This part closes the thin can in which a heating pump's rotor runs in water, and carries its front bearing. Distances run backward from the pump body's seat.

1. Rim: clamped between that seat and the can's flange, which the motor backs outside a 90.5 mm mouth. A 94 x 2 mm O-ring lies round it in the same gap and needs 25% squeeze.
2. Can: a cone leads from the flange to a barrel 45 mm inside, 17 mm back, which must centre the part.
3. Bearing: 22.04 mm across, from 13 to 27 mm, with a 1.6 mm chamfer round its front edge, pushed forward with about 80 N. The 12 mm shaft passes through.
4. Rotor: its nearest part beside the bearing is at 28.5 mm.
5. Water, at 10 bar and 110 °C, must fill can and cone, and air escape, however the motor is turned.
6. 100,000 a year.

One drawn sheet can do the clamping, centring and bearing support. Stainless 304 stands both the hot water and the deep draw.

The plate alone holds the gap open, so 1.5 mm squeezes the 2 mm cord by 25%. The rim is 92.5 mm across: it overlaps the motor's mouth by 1 mm a side and stays inside the ring.

From the rim a cup runs back into the can's barrel, 0.08 mm tight, which centres it. The cup's floor is then drawn forward again as a socket for the bearing, also 0.08 mm tight. The socket's front floor takes the 80 N, and its 14 mm hole lets the shaft through. The bend round this floor is restruck after the draw to 1.5 mm inside, which is 2.25 mm at the middle of the sheet, so that the bearing's 1.6 mm chamfer clears it and the bearing sits on the floor. With 2.45 mm inside, as at the bends of the cup's floor, the chamfer's outer edge would meet the bend 0.85 mm short.

Six 2.4 mm holes in the cup's floor fill the can. One is always near the top for air, another near the bottom for water. Six more in the flat rim flood the cone's room, so that the plate bears no pressure.

The model, in CadQuery:

```python
"""Bearing plate.

z runs backward from the middle of the rim's sheet, 0.75 mm behind the pump body's seat.
SEAT_Y and FRONT_BEARING_Y count from the pipe's axis.
"""

import cadquery as cq

PRESS = 0.04  # half the interference at each of the plate's two press fits
SEAT_Y = 26
BEARING_D = 22
FRONT_BEARING_Y = 39
CAN_D = 46
CAN_T = 0.5
PLATE_D = 92.5
PLATE_T = 1.5
VENTS, VENT_D, VENT_R, CONE_VENT_R = 6, 2.4, 16.75, 35
CUP_DEPTH = 26
CUP_R, SOCKET_R = CAN_D / 2 - CAN_T + PRESS - PLATE_T / 2, (BEARING_D - PRESS + PLATE_T) / 2
SOCKET_Z = FRONT_BEARING_Y - SEAT_Y - PLATE_T
BORE_R = 7
BEND, RIM_BEND = 3.2, 6  # bend radii at the middle of the sheet
SOCKET_BEND = 2.25  # round the socket's front floor, restruck to clear the bearing's 1.6 chamfer

HALF = PLATE_T / 2
INNER, OUTER = BEND - HALF, BEND + HALF
RIM_INNER, RIM_OUTER = RIM_BEND - HALF, RIM_BEND + HALF
SOCKET_INNER, SOCKET_OUTER = SOCKET_BEND - HALF, SOCKET_BEND + HALF

plate = (
    cq.Workplane("XZ")
    # underside, from the bore out to the rim
    .moveTo(BORE_R, SOCKET_Z - HALF)
    .hLineTo(SOCKET_R - SOCKET_BEND)
    .tangentArcPoint((SOCKET_OUTER, SOCKET_OUTER))
    .vLineTo(CUP_DEPTH - BEND)
    .tangentArcPoint((INNER, INNER))
    .hLineTo(CUP_R - BEND)
    .tangentArcPoint((INNER, -INNER))
    .vLineTo(RIM_BEND)
    .tangentArcPoint((RIM_OUTER, -RIM_OUTER))
    .hLineTo(PLATE_D / 2)
    # upper side, back to the bore
    .vLineTo(HALF)
    .hLineTo(CUP_R + RIM_BEND)
    .tangentArcPoint((-RIM_INNER, RIM_INNER))
    .vLineTo(CUP_DEPTH - BEND)
    .tangentArcPoint((-OUTER, OUTER))
    .hLineTo(SOCKET_R + BEND)
    .tangentArcPoint((-OUTER, -OUTER))
    .vLineTo(SOCKET_Z + SOCKET_BEND)
    .tangentArcPoint((-SOCKET_INNER, -SOCKET_INNER))
    .hLineTo(BORE_R)
    .close()
    .revolve(360, (0, 0, 0), (0, 1, 0))
)

result = (
    plate.copyWorkplane(cq.Workplane("XY"))
    # however it is turned, water enters the can below and air leaves above
    .polarArray(VENT_R, 0, 360, VENTS)
    .circle(VENT_D / 2)
    .cutThruAll()
    # flood the room under the can's cone, so that the plate bears no pressure
    .polarArray(CONE_VENT_R, 0, 360, VENTS)
    .circle(VENT_D / 2)
    .cutThruAll()
)
```
